We need the middle gear of a small two-stage drive, 11:1 overall, in a flying toy. It turns on a fixed 1.5 mm steel pin between two cheeks. Put x = 0 on the first cheek's face; the second is at 6.05 mm.

Motor pinion: 12 teeth, x from -0.05 to 2.25, centre 9.55 from the pin. Output gear: 44 teeth, x from 2.85 to 5.05, centre 11.15 from the pin, on a hub of 6.6 diameter that runs the whole width. Both are acetal, module 0.4, 20 degrees. The pinion has a profile shift of +0.25 and the output gear -0.25. The motor's can, 12 across, starts at x = 2.95 on the pinion's axis.

The output turns at 750 rpm and sees 15 N·mm when the motor stalls. There is a little grease, no seal, and weight counts. 100,000 a year.

With 11:1 overall and 44:12 possible in the second stage, the first must be 3:1. That makes a 36-tooth wheel and a 12-tooth gear in one piece, and both suit the given centres.

I mould it in nylon 6, since unlike plastics wear each other less and both partners are acetal. At stall the small gear's teeth carry 15 / 8.8 = 1.7 N. Over 2.2 mm of shared width that is only about 6 MPa.

The wheel is 1.8 mm wide and lies opposite the pinion. With a shift of -0.25 its tip radius is 7.5 mm, which passes the output hub at 0.35 mm. The small gear has +0.25, which thickens its roots, and clears the motor's can by 0.65 mm. It is 3.8 mm long, so it covers the output gear at any end play.

The whole is 5.6 mm long, with 0.45 mm of play between the cheeks, and its bore is 1.6 mm. A recess 0.8 mm deep in the wheel saves weight. All teeth lie in one mould half, so they stay concentric.

CAD program (build123d, mm):

```python
"""Idler. It turns about the x axis; x = 0 is the wheel's outer face, which stands 0 to 0.45 mm from the first cheek."""

from functools import cache
from math import acos, cos, pi, radians, sin, tan
from build123d import *

module = 0.4
pinion_teeth = 12
idler_teeth = 36
shift = 0.25
backlash = 0.06
idler_w = 1.8
idler_len = 5.6
pin_d = 1.5


def discs(places, d, plane):
    with BuildSketch(plane) as sketch:
        with Locations(*places):
            Circle(d / 2)
    return sketch.sketch


def polar(radius, angle):
    return radius * cos(angle), radius * sin(angle)


def teeth(count, shifted, x):
    """A 20 degree involute wheel across the x axis, with a tooth toward +y."""
    pressure, pitch_r = radians(20), module * count / 2
    base_r, tip_r, root_r = pitch_r * cos(pressure), pitch_r + module * (1 + shifted), pitch_r - module * (1.3 - shifted)
    involute = lambda r: tan(acos(min(base_r / r, 1))) - acos(min(base_r / r, 1))
    half = lambda r: (module * (pi / 2 + 2 * shifted * tan(pressure)) - backlash) / (2 * pitch_r) + involute(pitch_r) - involute(r)
    low_r = max(base_r, root_r)
    radii, step = (low_r, (low_r + tip_r) / 2, tip_r), 2 * pi / count
    with BuildSketch(Plane.YZ.offset(x)) as sketch:
        with BuildLine():
            for mid in (k * step for k in range(count)):
                for side in (-1, 1):
                    ThreePointArc(*(polar(r, mid + side * half(r)) for r in radii))
                    if low_r > root_r:
                        Line(polar(root_r, mid + side * half(low_r)), polar(low_r, mid + side * half(low_r)))
                Line(polar(tip_r, mid - half(tip_r)), polar(tip_r, mid + half(tip_r)))
                Line(polar(root_r, mid + half(low_r)), polar(root_r, mid + step - half(low_r)))
        make_face()
    return sketch.sketch


@cache
def make_idler():
    with BuildPart() as part:
        extrude(teeth(idler_teeth, -shift, 0), idler_w, dir=(1, 0, 0))
        with BuildSketch(Plane.YZ):
            Circle(module * idler_teeth / 2 - 1.7)
            Circle(2.2, mode=Mode.SUBTRACT)
        extrude(amount=0.8, mode=Mode.SUBTRACT)
        extrude(teeth(pinion_teeth, shift, idler_w), idler_len - idler_w, dir=(1, 0, 0))
        extrude(discs([(0, 0)], pin_d + 0.1, Plane.YZ), idler_len, mode=Mode.SUBTRACT)
    return part.part


result = make_idler()
```
